The slide turns a lead screw's rotation into the 45 mm stroke of a pipette's piston, and at the end of it pushes the tip ejector. Its datum is the face under the nut's flange, on the screw's axis: the nut has a 6.3 mm spigot 2 mm long and screw holes at x ±6.5; the 3.5 mm screw reaches 47 mm below; the 4 mm piston's upper end sits 48 mm below; the ejector, with a 5.5 mm hole, is met 58 mm below; 5 mm steel guide rods stand at x ±17; housing stops at x ±14 reach to 4.5 mm behind the axis; and a light gate with a 3 mm slot at x 10.5, y -0.5 must be shaded up to 17.5 mm above. The thrust is 41 N, the room is 44.5 mm wide, and 3,000 are needed a year.

Acetal runs on steel rods without separate bushes, and a moulding can include the tube, guides and flag in one piece.

The drive tube hangs on the axis, so thrust does not tilt the slide. It is 58 mm long, with a bore from 6.4 mm that takes the nut's spigot and the screw's end. The bottom 10 mm is a 3.95 mm socket, into which the piston is pressed. The tube's end, about 9.4 mm across, pushes the ejector on 45 mm²: under 1 MPa.

Each guide is 20 mm long with 0.1 mm of play. A web joins guides and tube below the 3 mm deck. The deck is 14 mm deep, so the housing's stops catch 2.5 mm of it. A flag 1.4 mm thick stands 17.5 mm high in the light gate.

Guide bores and socket are moulded under size with draft, then reamed together in a jig, which keeps them parallel.

The part in CadQuery (millimetres):

```python
"""Slide. Its origin is the middle of the deck, where the nut sits."""

import cadquery as cq

DRAFT = 0.5  # degrees, narrowing away from the deck
RIB = 1.5
PILOT = 1.7
PILOT_BOSS = 5.2
Z_SHOULDER = 12
REGISTER_H = 2
PISTON_SOCKET, SOCKET_BORE = 10, 3.95  # the piston's knurled end is pressed into the slide
HOME = 1
STROKE = 25
BLOW_OUT = 4
IDLE = 1
CONTACT = HOME + STROKE + BLOW_OUT + IDLE
SEAL_T = 1
SEAT_T = 1.5
SEAL_SPRING = dict(wire=1, outer=9.5, active_coils=2.5, free_length=12.5, fitted_length=8)  # 26 N, against 7 N of drag
PLATE_W = 43
PLATE_T = 6
GUIDE_X = 17
DECK_D, DECK_T, DECK_R, BUSH_D, BUSH_L, BUSH_BORE, NUT_BOSS_L = 14, 3, 4, 8.4, 20, 5.1, 9
TUBE_D, TUBE_BORE, TUBE_L, WEB_T, WEB_L = 10.4, 6.4, 58, 1.8, 18
FLAG_T, FLAG_W, FLAG_Y = 1.4, 2.6, -0.5
SLIDER_T = 4
EJECTOR_SPRING = dict(wire=0.4, outer=6, active_coils=14, free_length=43, fitted_length=30)
NUT_X = 6.5
NUT_L = 11
BOARD_H = 40
GATE_AT = (10.5, -16)
Z_SEAL = Z_SHOULDER + 3
Z_SPRING = Z_SEAL + SEAL_T + SEAT_T
Z_BASE = Z_SPRING + SEAL_SPRING["fitted_length"] - REGISTER_H
Z_SLIDER = Z_BASE + PLATE_T + EJECTOR_SPRING["fitted_length"]
Z_TUBE = Z_SLIDER + SLIDER_T + CONTACT
Z_DECK = Z_TUBE + TUBE_L
Z_BOARD = Z_DECK + NUT_L + 1.5 + BOARD_H / 2


def pair(x):
    return [(-x, 0), (x, 0)]


slide = (
    cq.Workplane("XY")
    .rect(PLATE_W, DECK_D)
    .extrude(-DECK_T)
    .edges("|Z")
    .fillet(DECK_R)
    # drive tube
    .moveTo(0, 0)
    .circle(TUBE_D / 2)
    .extrude(-TUBE_L, taper=DRAFT)
    .pushPoints(pair(GUIDE_X))
    .circle(BUSH_D / 2)
    .extrude(-BUSH_L, taper=DRAFT)
    # web
    .moveTo(0, 0)
    .rect(2 * GUIDE_X, WEB_T)
    .extrude(-WEB_L, taper=DRAFT)
    # bosses for the nut's screws
    .moveTo(0, 0)
    .slot2D(2 * NUT_X + PILOT_BOSS, PILOT_BOSS)
    .extrude(-NUT_BOSS_L, taper=DRAFT)
    # flag
    .moveTo(GATE_AT[0], FLAG_Y)
    .rect(FLAG_T, FLAG_W)
    .extrude(Z_BOARD + GATE_AT[1] - Z_DECK + HOME, taper=DRAFT)
    .moveTo(0, 0)
    .circle(TUBE_BORE / 2)
    .cutBlind(PISTON_SOCKET - TUBE_L, taper=DRAFT)
    .moveTo(0, 0)
    .hole(SOCKET_BORE)
    .pushPoints(pair(GUIDE_X))
    .hole(BUSH_BORE)
    .pushPoints(pair(NUT_X))
    .hole(PILOT, NUT_BOSS_L - RIB)
)

result = slide
```
